Between each corner gearmotor of our rover and its belt pulley goes a short shaft that keeps the belt's pull off the gearbox. Datum is the fork leg's inner face, outward positive. The motor's face is at -10 mm; its 8 mm shaft is 24 mm long, with a 3 x 3 x 18 mm key that starts 5 mm from the face.

Two bearings of 15 x 28 x 7 mm sit at -2.5 to 4.5 mm and 11.5 to 18.5 mm. The pulley, 12 mm bore with a 4 mm keyway, runs from 21 to 40 mm and is held by an M5 end screw and washer. Peak torque is 12 N m, and the belt pulls 630 N at 30.5 mm, always the same way. Dust and showers; four a year.

Torque enters through a small key, and that settles the material. 12 N m on an 8 mm shaft presses the key with 3 kN, or about 170 MPa on its side. Quenched and tempered 42CrMo4 takes that with plenty in reserve for jolts. It is turned and then zinc-plated.

The motor's shaft slides into a reamed 8 mm bore with a keyway. The bore is blind, so the keyway is slotted with a single-point tool, and a 4 mm cross hole at the keyway's end gives that tool its run-out.

The belt's pull stands still while the shaft turns, so the load travels round the inner rings. They are pressed on 15.01 mm journals, against an 18 mm collar between them. The overhung belt loads the outer bearing with 1.3 kN.

The pulley seat is 11.98 mm with a slot for a 4 x 4 x 16 mm key. It ends at 39.5 mm, 0.5 mm inside the pulley, so the M5 screw clamps the pulley firmly.

The part in CadQuery (millimetres):

```python
"""Pulley shaft. Carries the belt's pull in two 6902 bearings, so that the gearmotor's shaft, keyed into its bore, gives only torque."""

import cadquery as cq

PITCH = {2: 0.4, 2.5: 0.45, 3: 0.5, 4: 0.7, 5: 0.8, 6: 1.0, 8: 1.25, 10: 1.5, 12: 1.75}  # ISO metric coarse
BEARINGS = {"6901": (12, 24, 6, 15.8), "6902": (15, 28, 7, 19.2), "6809": (45, 58, 7, 48.5),  # bore, outside, width, inner ring
            "6001": (12, 28, 8, 17.1), "7202": (15, 35, 11, 22), "6004": (20, 42, 12, 27)}
LEAD_IN = 0.5
END_SHORT = 0.5  # a shaft ends short of what its end screw or nut clamps
CARRIER_JOURNAL = 15.01
HUB_PLAY = 0.02  # off a shaft in a keyed hub
KEYS = {9: (3, 1.8, 1.4), 12: (4, 2.5, 1.8)}  # DIN 6885 by shaft: width and height, depth in the shaft, depth in the hub
KEYS[8] = KEYS[9]  # the gearmotor is sold with the next larger key
MOTOR_SHAFT_D = 8
MOTOR_SHAFT_L = 24
MOTOR_KEY = (5, 23)
PULLEY_L = 19
PULLEY_BORE = 12
PULLEY_AT = 21
PULLEY_KEY = (PULLEY_AT + 1, PULLEY_AT + 17)
PULLEY_TIP, END_THREAD = PULLEY_AT + PULLEY_L - END_SHORT, 11
CARRIER_T = 4
CARRIER_BEARINGS = (-2.5, 11.5)
MOTOR_PLATE_T = 6
MOTOR_FACE = -CARRIER_T - MOTOR_PLATE_T
SOCKET_END = MOTOR_FACE + MOTOR_SHAFT_L + 1  # of the pulley shaft's reamed bore
SOCKET_DRILL, DRILL_END = MOTOR_SHAFT_D - 0.2, SOCKET_END + 0.6


def turned(outline):
    """A body of revolution about z from (diameter, z) points."""
    points = [(d / 2, z) for d, z in outline]
    return cq.Workplane("XZ").polyline(points).close().revolve(360, (0, 0, 0), (0, 1, 0))


def key_slot(d, span):
    """The round-ended slot for a key on the +x side of a shaft along z."""
    width, deep, _ = KEYS[d]
    floor = cq.Plane(origin=(d / 2 - deep, 0, sum(span) / 2), xDir=(0, 0, 1), normal=(1, 0, 0))
    return cq.Workplane(floor).slot2D(span[1] - span[0], width).extrude(width)


def keyway(d, span):
    """On the +x side of a bore along z."""
    width, _, deep = KEYS[d]
    return (cq.Workplane("XY", origin=(0, 0, span[0]))
            .box(d / 2 + deep, width, span[1] - span[0], centered=(False, True, False)))


def pulley_seat(shoulder, origin=0):
    """The (diameter, z) points of a pulley's seat, from a shoulder to the axis."""
    d, tip = PULLEY_BORE - HUB_PLAY, origin + PULLEY_TIP
    return [(d, shoulder), (d, tip - LEAD_IN), (d - 1, tip), (0, tip)]


start, collar = MOTOR_FACE + MOTOR_KEY[0], (CARRIER_BEARINGS[0] + BEARINGS["6902"][2], CARRIER_BEARINGS[1])
shaft = turned([(0, start), (14, start), (CARRIER_JOURNAL, start + LEAD_IN), (CARRIER_JOURNAL, collar[0]), (18, collar[0]), (18, collar[1]), (CARRIER_JOURNAL, collar[1]),
                (CARRIER_JOURNAL, PULLEY_AT - 0.3), (14.4, PULLEY_AT), *pulley_seat(PULLEY_AT)])
socket = turned([(0, start), (MOTOR_SHAFT_D + 2 * LEAD_IN, start), (MOTOR_SHAFT_D, start + LEAD_IN), (MOTOR_SHAFT_D, SOCKET_END),
                 (SOCKET_DRILL, SOCKET_END), (SOCKET_DRILL, DRILL_END), (0, DRILL_END + 0.3 * SOCKET_DRILL)])
run_out = cq.Workplane("YZ", origin=(0, 0, SOCKET_END - 1)).circle(4 / 2).extrude(CARRIER_JOURNAL)  # the keyway's run-out

result = (
    shaft
    .cut(socket)
    .cut(run_out)
    .cut(keyway(MOTOR_SHAFT_D, (start, SOCKET_END - 1)))
    .cut(key_slot(PULLEY_BORE, PULLEY_KEY))
    # Blind thread, drilled three pitches deeper.
    .faces(">Z").workplane(origin=(0, 0, PULLEY_TIP))
    .cboreHole(5 - PITCH[5], 5, END_THREAD, END_THREAD + 3 * PITCH[5])
)
```
